The head of a children's robot turns 90 degrees each way on a small servo, and this piece joins an ultrasonic sensor to the servo's horn and gives the robot an animal's face. Taking the pan axis and the piece's underside as datum, the horn lies on top, with a hub 7 mm in diameter reaching 2.5 mm down from its arms and screw holes 12.5 mm to each side; the servo's collar, 11.6 mm in diameter, ends 0.5 mm below. The sensor looks forward from 18.3 mm up: two cans 16 mm in diameter and 26 mm apart, M1.6 screws on 42 x 17 mm, a crystal 10.2 x 3.9 mm centred 7 mm below the cans' line, and pin ends 8.2 mm above it. A cell box stands 32 mm behind the axis, knocks reach 20 N on the sensor from ahead, and 5,000 are needed yearly.

A foot on the horn and an upright face make an L. I cut it flat from 2.5 mm acrylic and bend it hot over a 2.5 mm radius, which needs a simple form and no mould.

The cans become a cat's eyes in 16.4 mm holes. A slot of 11 x 5 mm clears the crystal and serves as the mouth, and a window in the brow clears the pin ends, so the sensor's board lies flat on the plate's back. The face is 52 mm wide and passes the cell box by 6 mm at full pan. It leans 3.5 degrees forward.

The foot is 32 mm wide, with a 7.3 mm hole for the horn's hub. In a knock it tips onto the collar, which then shares the load. The moment is 20 x 18.3 = 366 N mm, and across the foot's holes that gives 17 MPa. Behind the hub's hole only 1.35 mm of rim is left, and that spot needs a test.

CAD program (CadQuery, mm):

```python
"""Face plate."""

from math import cos, radians, sin
import cadquery as cq

SIDES = (-1, 1)  # left, right
SHEET = 2.5
SMALL_HOLE = 1.8
HORN_SCREWS = 25
FOOT_W, FOOT_BACK, FOOT_FRONT, FOOT_HOLE = 32, 5, -6.7, 7.3
BEND_R, LEAN, EYE_UP = 2.5, 3.5, 13.5  # the eyes' height above the bend
CHIN, CHEEK, TEMPLE, EAR_SIDE, EAR_TOP, BROW = (FOOT_W / 2, -EYE_UP), (25.8, -1.5), (24.2, 8.8), (25.8, 15), (21.7, 19), (11.4, 16.3)
CHIN_R, CHEEK_R, EAR_R, EAR_BACK_R = 11, 26, 3.5, 60
EYES, EYE_HOLE, FINDER_HOLES = 26, 16.4, (42, 17)
HEADER_UP, BROW_WINDOW, CRYSTAL_UP, MOUTH = 8.2, (10.8, 3.8), -7, (11, 5)
FINDER_SCREWS = [(a * FINDER_HOLES[0] / 2, b * FINDER_HOLES[1] / 2) for a in SIDES for b in SIDES]
AHEAD = cq.Vector(-cos(radians(LEAN)), 0, -sin(radians(LEAN)))
UPRIGHT = cq.Vector(-sin(radians(LEAN)), 0, cos(radians(LEAN)))
BEND_CENTRE = cq.Vector(FOOT_FRONT, 0, SHEET + BEND_R)
FACE_PLANE = cq.Plane(
    origin=BEND_CENTRE + AHEAD * BEND_R + UPRIGHT * EYE_UP,
    xDir=(0, -1, 0),
    normal=AHEAD,
)


def cat_face():
    """The cat's face, about the middle between its eyes."""
    return (
        cq.Workplane(FACE_PLANE)
        .moveTo(0, -EYE_UP)
        .lineTo(*CHIN)
        .radiusArc(CHEEK, -CHIN_R)
        .radiusArc(TEMPLE, -CHEEK_R)
        .radiusArc(EAR_SIDE, -EAR_BACK_R)
        .radiusArc(EAR_TOP, -EAR_R)
        .radiusArc(BROW, -EAR_BACK_R)
        .lineTo(0, BROW[1])
        .mirrorY()
        .extrude(SHEET)
        .pushPoints([(side * EYES / 2, 0) for side in SIDES])
        .circle(EYE_HOLE / 2)
        .cutThruAll()
        .pushPoints(FINDER_SCREWS)
        .circle(SMALL_HOLE / 2)
        .cutThruAll()
        .pushPoints([(0, HEADER_UP)])
        .rect(*BROW_WINDOW)
        .cutThruAll()
        .pushPoints([(0, CRYSTAL_UP)])
        .slot2D(*MOUTH)
        .cutThruAll()
    )


def foot():
    return (
        cq.Workplane("XY")
        .moveTo((FOOT_FRONT + FOOT_BACK) / 2, 0)
        .rect(FOOT_BACK - FOOT_FRONT, FOOT_W)
        .extrude(SHEET)
        .pushPoints([(0, 0)])
        .circle(FOOT_HOLE / 2)
        .cutThruAll()
        .pushPoints([(0, side * HORN_SCREWS / 2) for side in SIDES])
        .circle(SMALL_HOLE / 2)
        .cutThruAll()
    )


# the hot bend
bend = (
    cq.Workplane("YZ", origin=BEND_CENTRE)
    .moveTo(0, -BEND_R - SHEET / 2)
    .rect(FOOT_W, SHEET)
    .revolve(90 - LEAN, (0, 0, 0), (1, 0, 0))
)

result = foot().union(bend).union(cat_face())
```
